A servo's output shaft turns in two bearings, one in each half of an aluminium housing. Design that bearing; 8,000 are needed a year.
- Shaft: hardened and ground steel, 7.97 mm.
- Housing: a bore of 15 H6, 8 mm deep from a seat inside the box. The collar round it is thin, with about 2 mm of wall.
- The shaft's thrust face or shim runs 1.3 mm inside that seat. The seat is 18.5 across.
- Load: up to 1.4 kN radially for half a second, with light end thrust. Speed is at most 83 rpm, often in small back-and-forth moves.
- Indoors, never greased by the user.

Slow turning, high brief load and no upkeep point to a porous bush soaked in oil. With 8.5 mm of straight bore the pressure is 1,400 / (8 × 8.5) = 21 MPa, to be proved by a wear test.

Iron powder is pressed and sintered, which suits 8,000 a year and forms the flange for nothing. The flange is 17.5 across and 1.3 thick; it stops the bush on its seat and takes the end thrust.

The bore is finished to 8 H7 with a sharp tool, so the pores stay open. The outside is ground to 15.025 h5. In an H6 bore that gives 0.006 to 0.025 mm of interference, enough to grip without overloading the thin collar. Chamfers at the bore's ends and at the body's tip help it into the housing and the shaft into it.

The model, in CadQuery:

```python
"""Output bush."""

import cadquery as cq

SHAFT_D = 8
BUSH_D, BUSH_PRESS = 15, 0.025  # 0.006 to 0.025 tight: the cast collars bear it at two thirds of their yield stress or less
BUSH_L, BUSH_FLANGE_D, BUSH_FLANGE_T = 8, 17.5, 1.3


def bush_section(stock=0.0):
    """Radius and height round the bush, flange down; stock is left in the bore, on the body and on the thrust face. Its chamfers end in a land for the punch"""
    bore, body, top = SHAFT_D / 2, (BUSH_D + BUSH_PRESS) / 2, BUSH_FLANGE_T + BUSH_L
    return [(bore - stock, 0.4), (bore + 0.2, 0.4), (bore + 0.6 + stock, -stock), (BUSH_FLANGE_D / 2, -stock), (BUSH_FLANGE_D / 2, BUSH_FLANGE_T), (body + stock, BUSH_FLANGE_T),
            (body + stock, top - 0.3), (body - 0.2, top - 0.3), (body - 0.5, top), (bore + 0.6, top), (bore + 0.2, top - 0.4), (bore - stock, top - 0.4)]


bush = cq.Workplane("XZ").polyline(bush_section()).close().revolve(360, (0, 0), (0, 1))

result = bush
```
